One million a year of this sheet are needed: fifty in each of 20,000 motors, stacked 25 mm high. It is the outer ring of the stator core and closes the magnetic path behind twelve teeth.

Measure from the shaft axis. The teeth belong to a separate inner core. They stand every 30°, are 5.2 mm wide, and end 33.015 mm out. The heated yoke is slid over them along the axis and must grip when it cools. Between the teeth sit wound bobbins, whose flat outer cheeks lie square to each tooth, 32.15 mm out. Outside, an aluminium frame with a 72.00 mm bore is shrunk over the yoke and runs at up to 100 °C. A retaining compound for 175 °C also bonds the yoke to that bore over its whole seat. A 2 mm pin in that bore, in line with one tooth, reaches in to 35 mm from the axis and must key the yoke as it slides in. Peak torque is 3.82 N m; the field alternates at 200 Hz at rated speed.

The ring has to grip inward on the teeth and be gripped from outside, with as much steel as possible between. I stamp it from 0.5 mm M400-50A in a progressive die.

The outside is 72.08 mm, 0.08 mm over the frame's bore. At 100 °C the aluminium takes back about 0.06 mm of that, and a sheet punched small may have no grip left, so the compound and the pin matter. The compound then holds the yoke without backlash; behind it stands the pin, with 0.1 mm of play on each side. Its notch is 2.2 mm wide and goes in to 34.7 mm, clear of the pin's tip by 0.3 mm.

Inside are twelve notches, 5.24 mm wide with their bottoms at 33.0 mm. They leave the teeth 0.04 mm of side play and grip the tips by 0.03 mm on diameter. Between notches the inside is flat at 32.2 mm, just behind the bobbins' cheeks. That leaves about 3 mm of steel behind each tooth, but 1.7 mm at the pin's notch, and 2.8 mm at the middle of each slot.

CAD program (build123d, mm):

```python
"""Yoke lamination."""

import math
from build123d import *

SHRINK_FIT = 0.08
DOWEL_L = 5
SLOTS = 12
SHEET = 0.5
STATOR_D = 72
PIN_NOTCH_W, PIN_NOTCH_AT = 2.2, 34.7
TOOTH_W = 5.2
YOKE_AT = 32.2
TOOTH_END = 33
TOOTH_PLAY = 0.04
SLOT_CORNER = 0.25


def polar(radius, angle):
    return radius * math.cos(math.radians(angle)), radius * math.sin(math.radians(angle))


def turned(x, y, angle):
    return polar(math.hypot(x, y), angle + math.degrees(math.atan2(y, x)))


def lean(height, angle):
    return height * math.tan(math.radians(angle))


def punched(corners):
    """An outline from its corners; a third number rounds that corner."""
    with BuildSketch() as outline:
        Polygon(*[corner[:2] for corner in corners], align=None)
        for radius in {corner[2] for corner in corners if corner[2:]}:
            fillet([v for v in outline.vertices() if any(c[2:] == (radius,) and math.dist((v.X, v.Y), c[:2]) < 1e-4 for c in corners)], radius)
    return outline.sketch


def patterned(half, count):
    """The corners of one half, from +x outward, mirrored and repeated round the axis."""
    whole = [(x, -y, *radius) for x, y, *radius in half[::-1]] + half
    return [(*turned(x, y, k * 360 / count), *radius) for k in range(count) for x, y, *radius in whole]


HALF_SLOT = 180 / SLOTS
YOKE_NOTCH = [(TOOTH_END, (TOOTH_W + TOOTH_PLAY) / 2, SLOT_CORNER), (YOKE_AT, (TOOTH_W + TOOTH_PLAY) / 2), (YOKE_AT, lean(YOKE_AT, HALF_SLOT) - 0.3)]

with BuildPart() as lamination:
    with BuildSketch():
        Circle((STATOR_D + SHRINK_FIT) / 2)
        add(punched(patterned(YOKE_NOTCH, SLOTS)), mode=Mode.SUBTRACT)
        with Locations((0, -PIN_NOTCH_AT)):
            RectangleRounded(PIN_NOTCH_W, DOWEL_L, SLOT_CORNER, align=(Align.CENTER, Align.MAX), mode=Mode.SUBTRACT)
    extrude(amount=SHEET)

result = lamination.part
```
